- Ties a ball nut to the saddle of a vertical tool slide. Two a machine, 120 a year.
- Nut: body 24 in diameter and 30 long; flange with four M4 screws on a 32 circle, at 45° to the saddle's face.
- The screw's axis runs 16 from the saddle's face.
- Saddle: four M4 threads, 8 deep, 22 apart along the axis and 38 across, centred 17 below the flange's seat. They are reached only from the side away from the saddle.
- In an overrun two polyurethane buffers, 12 across, strike the lower end, at ±17 across and 8 from the saddle: 1.3 kN together.
- Normal drive force: up to 340 N.
- Room: ±45 across and 54 out from the saddle.

An overrun of 1.3 kN is nearly four times the drive force, so it sets the joint. Four M4 screws at 3 N·m clamp with about 3.75 kN each. At a friction of 0.15 they hold 2.25 kN before anything slips.

The body is a block of 6061, 50 × 32 × 34 mm, milled and bored. With the axis at half height, the 24.04 mm bore leaves 4 mm of metal above and below, and the nut slides in with 0.04 mm of play. The 34 mm length covers the nut's whole body.

The saddle screws pass right through the block beside the bore, with 4.7 mm of wall between. Their heads are sunk in the outer face, where a key can reach them.

The width gives the buffers a flat landing: they touch between 11 and 23 mm from the middle, and the block reaches 25. The flange threads are 13 mm deep.

CAD program (CadQuery, mm):

```python
"""Nut block. z runs up the screw's axis, from the block's lower end to the flange's seat at z = 34; the saddle's face lies on y = -16."""

import math
import cadquery as cq

BLOCK_H = 16
SADDLE_T = 8
SADDLE_TOP = BLOCK_H + SADDLE_T
SCREW_H = 40
NUT_BLOCK_L = 34
NUT_BLOCK_SCREWS = (22, 38)
NUT_PCD = 32
CLEAR = {3: 3.4, 4: 4.5, 5: 5.5, 6: 6.6, 8: 9}
COUNTERBORE = {3: (6.5, 3.4), 4: (8, 4.4), 5: (9.5, 5.4), 6: (11, 6.4), 8: (14, 8.6)}

h = SCREW_H - SADDLE_TOP
nut_pitch = NUT_PCD / math.sqrt(2)

housing = (
    cq.Workplane("XY")
    .box(50, 2 * h, NUT_BLOCK_L, centered=(True, True, False))
    .faces(">Z")
    .workplane(centerOption="CenterOfBoundBox")
    .hole(24.04)
    .faces(">Z")
    .edges("%CIRCLE")
    .chamfer(0.5)
)

# One of a thread's own diameter is tapped.
housing = (
    housing.faces(">Z")
    .workplane(centerOption="CenterOfBoundBox")
    .rarray(nut_pitch, nut_pitch, 2, 2)
    .hole(4, 13)
)

housing = (
    housing.faces(">Y")
    .workplane(centerOption="CenterOfBoundBox")
    .rarray(NUT_BLOCK_SCREWS[1], NUT_BLOCK_SCREWS[0], 2, 2)
    .cboreHole(CLEAR[4], *COUNTERBORE[4])
)

result = housing
```
